- Turns air pressure, up to 10 bar on either side, into push in a honed, anodised 20 mm bore. The bore must outlive it.
- Datum: the front face, clamped against a 12.8 hub with a centring spigot 8.92 across and 1 long.
- Seal: 20 x 14 x 2.24, stretched on over a cone.
- Clamped by an M5 countersunk bolt from the rear, 90° head, 11.2 across, flush. An O-ring 5.5 x 1 must stop air leaking along the bolt.
- The rear face strikes a bumper ring, 18 outside and 11.5 inside, with up to 2 kN.
- Length available: 5.2 mm. Any more comes off the 50 mm stroke.
- Side load is taken elsewhere. 3,000 a year.

I leave the aluminium bare. It is softer than the bore's anodic film, so if they touch, the piston takes the mark. At 19.8 across it normally runs 0.1 clear all round.

Everything fits in 5.2 mm. The seal groove is 14 across and 2.65 wide and starts 1 mm from the front, which leaves a 1.55 land behind it. The bumper bends that land to about 80 MPa at 2 kN, which 6061-T6 carries.

From the rear, the countersink narrows to a 7.5 pocket, 3.25 deep. The small O-ring lies there and seals on the smooth cone of the bolt's head, not on its thread. The front recess, 9 across and 1.1 deep, centres the piston on the spigot. Recess, lands and groove are turned in one chucking.

The model, in FreeCAD:

```python
"""Piston. Carries the seal; the countersunk bolt and its gasket enter from the rear, at the top of z"""

import FreeCAD as App
import Part
from FreeCAD import Vector

BORE = 20
SMALL_CHAMFER = 0.3
PISTON_D, PISTON_L = BORE - 0.2, 5.2
SEAL_GROOVE_D = 14
SEAL_GROOVE_W = 2.65
SEAL_GROOVE_AT = 1
SPIGOT_D = 9
SPIGOT_RECESS = 1.1
BOLT_HOLE, BOLT_HEAD_D = 5.3, 11.2  # countersink for ISO 10642 M5
GASKET_POCKET_D, GASKET_POCKET_DEPTH = 7.5, 3.25  # a triangular gland: the ring seals on the smooth cone of the bolt's head


def half_section(points):
    """A closed outline of (diameter, z) beside the Z axis, to be revolved."""
    outline = [Vector(d / 2, 0, z) for d, z in points]
    return Part.Face(Part.makePolygon(outline + [outline[0]]))


c, groove_end, pocket = SMALL_CHAMFER, SEAL_GROOVE_AT + SEAL_GROOVE_W, PISTON_L - GASKET_POCKET_DEPTH
piston = half_section([
    (SPIGOT_D + 2 * c, 0), (PISTON_D - 2 * c, 0), (PISTON_D, c), (PISTON_D, SEAL_GROOVE_AT), (SEAL_GROOVE_D, SEAL_GROOVE_AT),
    (SEAL_GROOVE_D, groove_end), (PISTON_D, groove_end), (PISTON_D, PISTON_L - c), (PISTON_D - 2 * c, PISTON_L), (BOLT_HEAD_D, PISTON_L),
    (GASKET_POCKET_D, PISTON_L - (BOLT_HEAD_D - GASKET_POCKET_D) / 2), (GASKET_POCKET_D, pocket), (BOLT_HOLE, pocket),
    (BOLT_HOLE, SPIGOT_RECESS), (SPIGOT_D, SPIGOT_RECESS), (SPIGOT_D, c)]).revolve(Vector(0, 0, 0), Vector(0, 0, 1), 360)

result = piston
Part.show(result)
```
